All controls of a play console hang from this plate, under a 3 mm acrylic panel; one a year. Centre is the datum, bearings anticlockwise from +X.

- Rests on a wooden ledge, radius 100 to 115; wood screws at radius 109, from 30° every 60°.
- Joystick: 20 mm opening; M4 at 40 x 84; screw heads 5.7 wide, 1.7 high at 44 x 52. A palm presses it with 300 N.
- Faders, tangential, radius 84 at −90°, 30°, 150°: M3 threads 80 apart, dust felt 70 x 7 above each.
- Potentiometers, M7 bush, in rows 68 out: at 30° three, 18 apart; at 150° two, 25 apart. Locating tab 7.8 clockwise.
- Circuit board 20 below the top face: M3 at x ±28, y 53 and 91.
- Panel studs, heads 12 wide and 3 thick, radius 107, from 20° every 60°; they must reach the ledge.

The panel lies flat on top.

The palm on the joystick sizes the plate. Half the load, 150 N, acts about 44 mm inside the ledge's reaction. Across the middle, where 173 mm of metal remain, 3 mm aluminium sees 150 × 44 / (173 × 3² / 6) = 25 MPa. The load ends on the ledge and not on the wood screws.

At 227 across, the plate leaves the wood room to move. The laser cuts every opening in one setting, so the controls line up with the panel. Since the panel lies flat on it, nothing may stand up: fader and wood screws are countersunk, the joystick hangs on pressed-in M4 studs, and the board on pressed-in standoffs. The joystick's own screw heads sink into 7 mm holes.

Windows of 70 x 7 take the felts. Six notches, 13 wide, let the panel's stud heads down onto the ledge. Being as thick as the plate, the heads are clamped there without pulling on their bond.

The model, in CadQuery:

```python
"""Subplate."""

import math

import cadquery as cq

FRONT = -90
BLUE = 30
RED = 150
PANEL_D = 230
PANEL_HOLE = 20
FADER_R, KNOB_R = 84, 68
FADERS = (FRONT, BLUE, RED)  # bearing
BLUE_PITCH, RED_PITCH = 18, 25
KNOBS = (*((BLUE, k * BLUE_PITCH) for k in (-1, 0, 1)), *((RED, k * RED_PITCH / 2) for k in (-1, 1)))
POSTS, CONSOLE_CLOCK = 6, 30  # six wood screws, the first at 30 degrees
PLATE_T = 3
DECK_PLAY = 1.5
SUB_D = PANEL_D - 2 * DECK_PLAY
SUB_SCREW_R = 109
PANEL_STUDS = 6
PANEL_STUD_R = 107
PANEL_STUD_CLOCK = 20
PANEL_STUD_NOTCH = 13
FELT_L = 70
FELT_W = 7
M3_CLEAR = 3.4
M3_SINK = 6.8
WOOD_SINK = 6.2
STANDOFF_HOLE, STUD_HOLE = 4.2, 4  # M3 clinch standoff, M4 clinch stud
STUD_X, STUD_Y, BODY_SCREW_X, BODY_SCREW_Y, HEAD_ROOM = 40, 84, 44, 52, 7  # hole patterns
FADER_HOLES = 80
POT_HOLE = 7.5
POT_TAB = 7.8
POT_TAB_HOLE = 3
CONTROLLER_Y = 74
CONTROLLER_HOLE_X = 28
CONTROLLER_HOLE_Y = (-21, 17)


def facing(bearing, x, y):
    """A point in the frame of whatever faces outward at that bearing: its -y points out, its x runs round."""
    turn = math.radians(bearing - FRONT)
    return (x * math.cos(turn) - y * math.sin(turn), x * math.sin(turn) + y * math.cos(turn))


def corners(length, width):
    return [(x * length / 2, y * width / 2) for x in (-1, 1) for y in (-1, 1)]


FADER_SCREW_AT = [facing(bearing, side * FADER_HOLES / 2, -FADER_R) for bearing in FADERS for side in (-1, 1)]
POT_AT = [facing(bearing, x, -KNOB_R) for bearing, x in KNOBS]
POT_TAB_AT = [facing(bearing, x - POT_TAB, -KNOB_R) for bearing, x in KNOBS]
STUD_AT, BODY_SCREW_AT = corners(STUD_X, STUD_Y), corners(BODY_SCREW_X, BODY_SCREW_Y)
CONTROLLER_SCREW_AT = [(side * CONTROLLER_HOLE_X, CONTROLLER_Y + y) for side in (-1, 1) for y in CONTROLLER_HOLE_Y]

plate = cq.Workplane("XY").circle(SUB_D / 2).circle(PANEL_HOLE / 2).extrude(PLATE_T)

felt = (
    cq.Workplane("XY")
    .center(0, -FADER_R)
    .rect(FELT_L, FELT_W)
    .extrude(PLATE_T)
    .edges("|Z")
    .fillet(1)
)
for bearing in FADERS:
    plate = plate.cut(felt.rotate((0, 0, 0), (0, 0, 1), bearing - FRONT))

plate = (
    plate.faces(">Z")
    .workplane()
    .polarArray(PANEL_STUD_R + PANEL_STUD_NOTCH / 2, PANEL_STUD_CLOCK, 360, PANEL_STUDS)
    .slot2D(2 * PANEL_STUD_NOTCH, PANEL_STUD_NOTCH)
    .cutBlind(-PLATE_T)
)

for places, d in (
    (POT_AT, POT_HOLE),
    (POT_TAB_AT, POT_TAB_HOLE),
    (BODY_SCREW_AT, HEAD_ROOM),
    (STUD_AT, STUD_HOLE),
    (CONTROLLER_SCREW_AT, STANDOFF_HOLE),
):
    plate = plate.faces(">Z").workplane().pushPoints(places).hole(d)

plate = (
    plate.faces(">Z")
    .workplane()
    .pushPoints(FADER_SCREW_AT)
    .cskHole(M3_CLEAR, M3_SINK, 90)
    .faces(">Z")
    .workplane()
    .polarArray(SUB_SCREW_R, CONSOLE_CLOCK, 360, POSTS)
    .cskHole(M3_CLEAR, WOOD_SINK, 90)
)

result = plate
```
